At the top of each strut in a knee exerciser, this piece joins the strut's tube to a lug under the calf rail.

Datum is the point where the tube's axis meets the piece's own axis. The tube is 22 x 1.5 mm aluminium, mitred for a 47° bend; the joint is permanent. The hinge axis lies 69 mm beyond the bend, square to the plane of the bend. The lug is 5 mm thick, with an 11 mm end radius and a 6 mm long bush. An 8 mm clevis pin with head and clip grips 22 mm overall. The rail's underside passes 15 mm from the hinge axis, and the joint swings through about 130°.

The worst load is 450 N, on a line that passes 41 mm from the bend. Expect daily wiping. Quantity: 1,200 a year.

A 22 mm round bar suits both ends: it matches the tube at the weld and gives the clevis pin its 22 mm grip. I use 6061-T6, which welds to the tube and anodises with it. The bar is cut to the 23.5° half-angle and the fork is milled.

The slot is 6.2 mm wide, so the 6 mm bush has 0.1 mm each side and the thinner lug never rubs. It runs 20 mm past the pin, 9 mm beyond the lug's round end. The cheeks are 7.9 mm thick at the middle, and bearing pressure is 450 / (8 x 15.8) = 3.6 MPa.

The tip is rounded to 11 mm about the hinge, which leaves 4 mm to the rail as it swings. At the bend the tube is the weaker side: 450 N x 41 mm over its 464 mm³ gives 40 MPa, against 18 MPa in the solid bar. Welding softens the T6 beside the seam to a yield strength of roughly 105 MPa, which still leaves a factor of 2.6.

CAD program (CadQuery, mm):

```python
"""Strut head. A fork for the calf's lug."""

import math
import cadquery as cq

FORK_GAP = 6.2
HEAD_L = 69
HEAD_ANGLE = 47
STRUT_OD = 22
FORK_DEPTH = 20
LUG_R = 11


def tan(angle):
    return math.tan(math.radians(angle))


# Side view: a mitre at the head, a round about the lug's pin at the foot
side_r = LUG_R + 0.01
mitre = side_r * tan(HEAD_ANGLE / 2)
side = (
    cq.Workplane("YZ")
    .moveTo(-HEAD_L, -side_r)
    .lineTo(mitre, -side_r)
    .lineTo(-mitre, side_r)
    .lineTo(-HEAD_L, side_r)
    .threePointArc((-HEAD_L - side_r, 0), (-HEAD_L, -side_r))
    .close()
    .extrude(STRUT_OD, both=True)
)

fork = cq.Workplane("XY").center(0, -HEAD_L).rect(FORK_GAP, 2 * FORK_DEPTH).extrude(STRUT_OD, both=True)
pin_hole = cq.Workplane("YZ").center(-HEAD_L, 0).circle(8 / 2).extrude(STRUT_OD, both=True)

result = (
    cq.Workplane("XZ", origin=(0, STRUT_OD, 0))
    .circle(STRUT_OD / 2)
    .extrude(STRUT_OD + HEAD_L + LUG_R)
    .intersect(side)
    .cut(fork)
    .cut(pin_hole)
)
```
